The first gear of a servo's train sits on the motor's shaft, turns at up to 14,000 rpm in grease and passes on 17 mN·m at stall. The shaft is 1.5 mm across, 1.3 over its flat, which runs from 2.2 mm up to the shaft's end at 5.2; heights count from the motor's face. It drives a steel wheel of 46 teeth, module 0.3, 20° pressure angle and profile shift −0.4, on an axis 8.4 mm away, with its teeth from 3.4 to 4.7 mm up. Around the shaft is a bore, 4.18 mm at its narrowest, free from 1.2 to 5.8 mm up. The train needs 4.6:1 here, and 200,000 pieces are wanted a year.

A ratio of 4.6 against 46 teeth means 10 teeth. So few would be undercut, so the profile is shifted by +0.4, which also keeps the centres at 8.4 mm. The tips come to 3.84 mm and clear the 4.18 mm bore by 0.17 a side.

The tooth force is 17 / 1.5 = 11 N. Over a 1.3 mm face that is about 90 MPa at the root, which free-cutting brass carries. Brass bar is quickly turned, broached and hobbed, and it needs no hardening.

The bore is 1.48 mm, 0.02 tight, with a matching flat. The flat drives and the press fit removes play. The piece is 3 mm long, more than twice the mating face, to give the fit length. About 0.5 mm of brass remains between bore and tooth root. Both bore mouths have a small lead-in for pressing.

The part in FreeCAD (millimetres):

```python
"""Motor pinion. Its lower end lies on z = 0, 2.2 mm above the motor's face; z0 and z1 count from the sole of the servo's case, 23.1 mm below that face."""

import FreeCAD as App
import Part
from FreeCAD import Vector
from math import acos, cos, degrees, radians, sin, sqrt, tan


class Gear:
    def __init__(self, module, teeth, shift, z0, z1):
        self.module, self.teeth, self.shift = module, teeth, shift
        self.z0, self.z1 = z0, z1


PRESSURE_ANGLE, BACKLASH, SHIFT, ROOT_FILLET = 20, 0.02, 0.4, 0.3  # the fillet in modules
MOTOR_PINION = Gear(0.3, 10, SHIFT, 25.3, 28.3)
MOTOR_PRESS = 0.02  # the shaft's flat drives the motor pinion, and this fit keeps it in place and free of play
BREAK = 0.1  # lead-in of the small bores
MOTOR_SHAFT_D = 1.5
MOTOR_FLAT = 1.3


def polar(r, angle):
    return Vector(r * cos(radians(angle)), r * sin(radians(angle)), 0)


def pitch_d(gear):
    return gear.module * gear.teeth


def tip_d(gear):
    return gear.module * (gear.teeth + 2 + 2 * gear.shift)


def root_d(gear):
    return gear.module * (gear.teeth - 2.5 + 2 * gear.shift)


def half_pitch(gear):
    return 180 / gear.teeth


def half_tooth(gear, r):
    """Half the angle that an involute tooth takes up at radius r."""
    alpha = radians(PRESSURE_ANGLE)
    at_r = acos(min(pitch_d(gear) / 2 * cos(alpha) / r, 1))
    extra = (2 * gear.shift * gear.module * tan(alpha) - BACKLASH) / pitch_d(gear)
    return half_pitch(gear) / 2 + degrees(extra + tan(alpha) - alpha - tan(at_r) + at_r)


def arc(start, middle, end):
    return Part.Arc(start, middle, end).toShape()


def tangent_arc(start, end, tangent):
    """An arc of less than half a turn that leaves start along the unit vector tangent."""
    chord = end - start
    normal = Vector(-tangent.y, tangent.x, 0)
    radius = chord.dot(chord) / (2 * chord.dot(normal))
    centre = start + normal * radius
    outward = (start + end) * 0.5 - centre
    outward.normalize()
    return arc(start, centre + outward * abs(radius), end)


def gear_outline(gear):
    """Spur teeth with rounded roots, the first on +x."""
    root, tip, blend = root_d(gear) / 2, tip_d(gear) / 2, ROOT_FILLET * gear.module
    foot = max(root + blend, pitch_d(gear) / 2 * cos(radians(PRESSURE_ANGLE)))
    flank = [(r, half_tooth(gear, r)) for r in (foot, (foot + tip) / 2, tip)]
    step, low, high = 2 * half_pitch(gear), flank[0][1], flank[2][1]
    floor = low + degrees(blend / root)
    edges = []
    for at in (k * step for k in range(gear.teeth)):
        for side in (-1, 1):
            edges.append(arc(*[polar(r, at + side * half) for r, half in flank]))
            edges.append(tangent_arc(polar(root + blend, at + side * low), polar(root, at + side * floor), polar(-1, at + side * low)))
            if foot > root + blend:
                edges.append(Part.LineSegment(polar(root + blend, at + side * low), polar(foot, at + side * low)).toShape())
        edges.append(arc(polar(tip, at - high), polar(tip, at), polar(tip, at + high)))
        edges.append(arc(polar(root, at + floor), polar(root, at + step / 2), polar(root, at + step - floor)))
    return Part.Face(Part.Wire(Part.sortEdges(edges)[0]))


def flatted(d, across):
    """A round with one flat, on its -y side."""
    y = d / 2 - across
    x = sqrt((d / 2) ** 2 - y ** 2)
    left, right = Vector(-x, y, 0), Vector(x, y, 0)
    return Part.Face(Part.Wire([arc(right, Vector(0, d / 2, 0), left), Part.LineSegment(left, right).toShape()]))


length, bore = MOTOR_PINION.z1 - MOTOR_PINION.z0, MOTOR_SHAFT_D - MOTOR_PRESS
pinion = gear_outline(MOTOR_PINION).extrude(Vector(0, 0, length))
pinion = pinion.cut(flatted(bore, MOTOR_FLAT - MOTOR_PRESS).extrude(Vector(0, 0, length)))
mouth = bore / 2 + BREAK
pinion = pinion.cut(Part.makeCone(0, mouth, mouth, Vector(0, 0, length - mouth)))
pinion = pinion.cut(Part.makeCone(mouth, 0, mouth))

result = pinion
Part.show(result)
```
